- Job: the fixed inner length of a folding rotor arm on a spraying drone. It also carries the rotor's leads inside.
- Datum: the tube's inner end.
- Two slit collars of 35 mm bore, 9.5 mm wide, grip it with their centres at 8 and 48 mm.
- An M4 screw from straight below, at 8 mm, sets its length and roll.
- The hinge's sleeve, 35.1 mm bore, covers it from 222 mm to its end at 262 mm. Two M4 screw tips enter level from both sides at 237 mm.
- A sheath of leads 13 mm across must pass and slide.
- Worst load: 120 N upwards at the rotor, 602 mm from the datum.
- Wet, with farm chemicals; rinsed daily.
- 800 needed a year.

The collars and the sleeve settle the outside at 34.925 mm, a stock inch size, and the length at 262 mm. What remains is the wall.

The worst section is at the outer collar's edge, 52.8 mm from the inner end: 120 N x 549 mm = 66 N m. A 1.2 mm wall has a section modulus of 1,036 mm³, so the stress is 64 MPa. With 0.9 mm it would be 83 MPa. On an arm that shakes all its life I spend the extra 22 g.

6061-T6 tube is sawn, drilled in a jig and anodised against the chemicals. The three holes are 4.1 mm, close on the M4 tips, because they fix the hinge's roll. The key hole goes through the lower wall only, at 8 mm. It lies under the inner collar, where the bending has almost run out.

CAD program (CadQuery, mm):

```python
"""Inner tube. It stands on its inner end, along z; its -y side faces down on the drone."""

import cadquery as cq

ARM_D = 34.925
INNER_WALL = 1.2
KEY_HOLE = 4.1
FOLD_R = 365
ROOT_RS = (106, 146)
SLEEVE_LIP = 5
SLEEVE_SCREW_X = 30
ARM_START = 98
INNER_L = FOLD_R - SLEEVE_LIP - ARM_START


def inner_holes():
    """For the two screws in the hinge's sleeve, and for the screw that keys the tube in the frame."""
    sleeve = (
        cq.Workplane("YZ", origin=(0, 0, INNER_L + SLEEVE_LIP - SLEEVE_SCREW_X))
        .circle(KEY_HOLE / 2)
        .extrude(ARM_D, both=True)
    )
    key = (
        cq.Workplane("XZ", origin=(0, 0, ROOT_RS[0] - ARM_START))
        .circle(KEY_HOLE / 2)
        .extrude(ARM_D)
    )
    return sleeve, key


d = ARM_D
wall = INNER_WALL
length = INNER_L

tube = cq.Workplane("XY").circle(d / 2).circle(d / 2 - wall).extrude(length)
for hole in inner_holes():
    tube = tube.cut(hole)

result = tube
```
